- Trunk of a small walking robot; it slides on a dry, smooth floor. Datum: tail axis, at floor level, x forward.
- Tail servo's horn, face down 5 mm up at the datum: 22 mm across, four M2 threads on a 16 mm circle.
- Head servo's bracket, underside 7 mm up: pilot holes for 2.9 mm screws at x = 93.4, y = ±12; M2 nuts above x = 99, y = ±8; a 21.4 mm wide opening runs forward from x = 102.5.
- Battery holder, underside 5 mm up: pilot holes on the centreline at x = 32.5 and 83.5; keyway 14.4 × 4.4 mm, 1.6 deep, at x = 69.5.
- Same-level neighbours: a tail link with an 18 mm radius nose centred 43 mm behind the datum, swinging 120° each way; a head link of 18 mm radius about x = 135.
- Loads: 1.5 N·m at either joint; 1.0 N·m of bending behind the bracket when lifted.
- Three a year.

Two links swing past this plate at its own level, so they set its ends. I make it 36 mm wide with an 18 mm half-round about the tail axis. At 120° the tail's nose passes its side by 43 × sin 60° − 36 = 1.2 mm. The front stops at x = 116, 1 mm short of the head link.

Three pieces a year suit a PLA print, laid on its sliding face so that the strands run from joint to joint. At 5 mm thick, the lifting moment gives about 1,000 / 125 = 8 MPa beside the battery screw's counterbore.

A 2 mm pad brings the bracket to its height, and a 21 mm tongue enters its opening. A low key locates the battery holder. The horn sits in a 22.2 mm collar, over four drilled 2.1 mm holes, sunk to leave a 2.2 mm web. Every screw head is sunk at least 0.5 mm inside the sliding face.

The part in build123d (millimetres):

```python
"""Middle plate."""

import math
from build123d import *

AXIS_GAP = 135
END_HOLES = [(-36, -8), (-36, 8)]
HORN_D = 22
HORN_OUT = 5
HORN_CIRCLE = 16
HORN_HOLES = [(x * HORN_CIRCLE / 2, y * HORN_CIRCLE / 2) for x, y in ((1, 0), (0, 1), (-1, 0), (0, -1))]
FIT, LEAD_IN, BED_EDGE = 0.2, 0.3, 0.4
M2_HOLE = 2.3
M2_BORE = 4.4
M2_SUNK = 2.6
TAPPING_HOLE = 3.3
TAPPING_BORE = 6
TAPPING_SUNK = 3
FITTED_HOLE, WASHER_BORE, WASHER_SUNK = 2.1, 5.4, 2.8
PILOT_D, COLLAR_D, COLLAR_HEIGHT = HORN_D + FIT, 25.4, 1.6
WIDTH, PLATE = 36, 5
END_CORNER = 9
MIDDLE_SETBACK = 19  # from the head axis back to the middle plate
TAIL_SETBACK = 25  # from the tail axis back to the tail plate, which clears the middle plate by 1.2 at full swing
FLANGE_Z = PLATE + HORN_OUT
BRACKET_BACK = 44.5
BRACKET_WALL = 5.8
ARM = 3
WINDOW_BACK, WINDOW_WIDTH = 32.5, 21.4
SEAT_Z, SEAT_WIDTH = FLANGE_Z - ARM, 34
TONGUE_LENGTH, TONGUE_HEIGHT = 3, 1.2
WALL_SCREWS = [(BRACKET_WALL / 2 - BRACKET_BACK, side * 12) for side in (-1, 1)]
WALL_SUNK = 3.6  # leaves their screws two diameters of thread
FOOT_SCREWS = [(-37, 0), (14, 0)]
KEY_LENGTH, KEY_WIDTH, KEY_HEIGHT = 14, 4, 1.2
POCKET_X = 69.5
UP = (Align.CENTER, Align.CENTER, Align.MIN)
AHEAD = (Align.MIN, Align.CENTER, Align.MIN)


def sink_from_below(places, bore, sunk, hole):
    # Screw holes whose heads lie above the sliding face, each on a whole flat seat
    with Locations(*places):
        Cylinder(bore / 2, sunk, align=UP, mode=Mode.SUBTRACT)
        Cylinder(hole / 2, 2 * PLATE, align=UP, mode=Mode.SUBTRACT)


def add_horn_seat(z, collar, sunk):
    # Pilot collar with its lead-in, and four holes for the AX-12A horn, on the origin
    with BuildSketch(Plane.XY.offset(z)) as ring:
        Circle(COLLAR_D / 2)
        Circle(PILOT_D / 2, mode=Mode.SUBTRACT)
    add_rib(ring.sketch, collar)
    sink_from_below(HORN_HOLES, WASHER_BORE, sunk, FITTED_HOLE)


def key_outline(x, z, play=0):
    with BuildSketch(Plane.XY.offset(z)) as key:
        with Locations((x, 0)):
            SlotOverall(KEY_LENGTH + 2 * play, KEY_WIDTH + 2 * play)
    return key.sketch


def add_rib(outline, height):
    # A low rib with a lead-in, which locates and clocks the piece above it
    rib = extrude(outline, amount=height)
    chamfer(rib.edges().group_by(Axis.Z)[-1], LEAD_IN)


def add_plate(round_end, square_end):
    """A flat link, half round at the end that faces the tail axis."""
    with BuildSketch() as outline:
        with Locations(((round_end + square_end) / 2, 0)):
            SlotOverall(abs(square_end - round_end), WIDTH)
        with Locations((square_end - math.copysign(WIDTH, square_end), 0)):
            RectangleRounded(2 * WIDTH, WIDTH, END_CORNER)
    plate = extrude(outline.sketch, amount=PLATE)
    chamfer(plate.edges().group_by(Axis.Z)[0], BED_EDGE)


def add_bracket_seat(axis_x):
    """The pad under a servo bracket, with a tongue for the bracket's window."""
    with BuildSketch(Plane.XY.offset(PLATE)) as pad:
        with Locations((axis_x - TAIL_SETBACK - WIDTH / 2, 0)):
            Circle(SEAT_WIDTH / 2)
        with Locations((axis_x - BRACKET_BACK, 0)):
            Rectangle(WIDTH, WIDTH, align=AHEAD[:2], mode=Mode.INTERSECT)
    extrude(pad.sketch, amount=SEAT_Z - PLATE)
    with BuildSketch(Plane.XY.offset(SEAT_Z)) as tongue:
        with Locations((axis_x - WINDOW_BACK + FIT, 0)):
            RectangleRounded(TONGUE_LENGTH, WINDOW_WIDTH - 2 * FIT, 1, align=AHEAD[:2])
    add_rib(tongue.sketch, TONGUE_HEIGHT)
    sink_from_below([(axis_x + x, y) for x, y in WALL_SCREWS], TAPPING_BORE, WALL_SUNK, TAPPING_HOLE)
    sink_from_below([(axis_x + x, y) for x, y in END_HOLES], M2_BORE, M2_SUNK, M2_HOLE)


with BuildPart() as plate:
    add_plate(-WIDTH / 2, AXIS_GAP - MIDDLE_SETBACK)
    add_bracket_seat(AXIS_GAP)
    add_rib(key_outline(POCKET_X, PLATE), KEY_HEIGHT)
    sink_from_below([(POCKET_X + x, y) for x, y in FOOT_SCREWS], TAPPING_BORE, TAPPING_SUNK, TAPPING_HOLE)
    add_horn_seat(PLATE, COLLAR_HEIGHT, WASHER_SUNK)

result = plate.part
```
